- Joins a lifting link to the underside of a robot arm's round tube, 24 mm across. The tube may not be drilled.
- Datum: the tube's axis, at the link's pin. The pin is an M3 screw square to the tube, 19 mm below the axis.
- The link's eye is 9 mm across. It turns on a sleeve 3.8 mm long, which the screw must clamp.
- A worm-drive hose clip with a 12 mm band, for 20 to 32 mm, goes round the tube just ahead of the pin. It may hold this part.
- The link pushes up to carry the arm, and pulls down when the servo drives down: up to 170 N either way at stall, about 35 N in normal holding.
- From the pin the link runs down and forward. It rocks between 16 and 35° off square to the tube, about twice a second; the 170 N comes at 35°.
- Dry room. One a year.

The part needs a saddle for the tube, a fork for the link and something for the band to hold. As a single piece with curved faces it suits printing in nylon powder; milling it would take several set-ups.

The body is 11 mm wide and 12 long, hollowed to the tube's 12 mm radius. An upward push goes from the fork into the tube. At stall 98 N of it runs back along the tube, and only the band's grip holds that: at a friction of 0.2 the band must press the tongue on with 98 / 0.2 = 490 N, which a worm drive gives. The fork's slot is 3.8 mm wide, so the M3 screw draws the 3.6 mm cheeks onto the sleeve while the eye stays free. The slot's roof clears the eye by 0.5 mm.

For the downward pull, a tongue runs 13 mm forward under the band. It is 7 mm thick in the middle and rounded below to a 9 mm radius, so the band lies smoothly. A stalled pull puts 139 N across the tube, 12 mm from the band's middle, and 98 N along it, 4 mm below the middle of the tongue's section: up to 2,060 N mm. Being curved to the tube, the tongue has a section modulus of 72 mm³, so it sees up to 2,060 / 72 = 29 MPa. PA12 breaks near 48.

A tongue 5 mm thick would have a modulus of only 35 mm³ and see up to 2,160 / 35 = 62 MPa: a downward stall is no working load, but it could snap such a tongue. At 7 mm the link still clears the band, and the clip stays within its range.

It is printed with the cheeks lying flat.

The model, in build123d:

```python
"""Post. Lies along z with the tube's axis; the fork is below it and the clip passes over the tongue."""

from build123d import *

CLEAR = {3: 3.4, 4: 4.5, 5: 5.5, 8: 9}  # clearance holes
PIVOT_L = 3.8
EYE_R = 4.5
POST_V = -19
POST_L = 12
POST_W = 11
CLIP_W = 12
CLIP_DROP = 10
CLIP_R = 9
BARREL_D = 24

with BuildPart() as post:
    with BuildSketch(Plane.YZ) as side:
        with Locations((POST_V / 2 - EYE_R / 2, 0)):
            Rectangle(EYE_R - POST_V, POST_L)
        fillet(side.vertices().group_by(Axis.X)[0], EYE_R)
        with Locations((POST_V, 0)):
            Circle(CLEAR[3] / 2, mode=Mode.SUBTRACT)
    extrude(amount=POST_W / 2, both=True)
    with Locations((0, POST_V - 1)):
        Box(PIVOT_L, 2 * EYE_R + 3, POST_L, mode=Mode.SUBTRACT)
    with BuildSketch(Plane.XY.offset(POST_L / 2)):
        with Locations((0, -CLIP_DROP)):
            Circle(CLIP_R)
        Rectangle(POST_W, 2 * BARREL_D, mode=Mode.INTERSECT)
    extrude(amount=CLIP_W + 1)
    Cylinder(BARREL_D / 2, 4 * CLIP_W, mode=Mode.SUBTRACT)

result = post.part
```
